Five status lamps on a small board shine into light pipes in a drive's rear cover. Later the housing is filled with liquid silicone, which would creep between lamps and pipes and blind them. Design what keeps it out.

Datum: the middle lamp. The lamps lie in a row at a pitch of 8.15. The pipes are 3 across and end flush with the cover's flat inner face; the board is parallel to that face, 2.5 away, and two screws pull it down onto posts on the cover. The board's edge is 4 from the row on one side and 21 from the middle lamp at the nearer end. The posts are 6 across and stand 8 from the row on its other side, 13 to each side of the middle lamp. The drive stands on its cover while it is filled, so about 90 mm of liquid presses on the joint until it cures. Light should not stray from one lamp to the next. Quantity: 3,000 a year.

The gap is fixed at 2.5 mm and both faces are flat, so a soft strip that is thicker than the gap will seal on its own. I use closed-cell foam, which the liquid can't soak into, 4 mm thick. The board's screws press it to 2.5, a squeeze of 37.5%, which takes up tolerance without bending the board much. The foam must be free of sulphur: common neoprene and EPDM foams are cured with it, and it can keep the silicone that touches them from setting.

One strip serves all five lamps: 8 wide, which reaches just to the board's edge, and 41 long. Its holes are 3.8, so a 3 mm pipe has 0.4 all round for misplacement. That leaves 2.1 mm of foam at the sides, 2.3 at the ends and 4.35 between lamps, where black foam also stops stray light.

The outline and the holes are cut in one stroke of a steel-rule die. The corners have a 1 mm radius.

The model, in build123d:

```python
"""Lamp seal."""

from build123d import *

WINDOW_PITCH = 8.15
WINDOW_YS = [WINDOW_PITCH * (k - 2) for k in range(5)]
LAMP_SEAL = (8, 41, 4)  # foam that keeps the potting out from between lamps and light pipes: wide, long, free thickness
LAMP_SEAL_HOLE = 3.8
LAMP_SEAL_R = 1

with BuildPart() as seal:
    with BuildSketch():
        RectangleRounded(*LAMP_SEAL[:2], LAMP_SEAL_R)
        with Locations(*[(0, y) for y in WINDOW_YS]):
            Circle(LAMP_SEAL_HOLE / 2, mode=Mode.SUBTRACT)
    extrude(amount=LAMP_SEAL[2])

result = seal.part
```
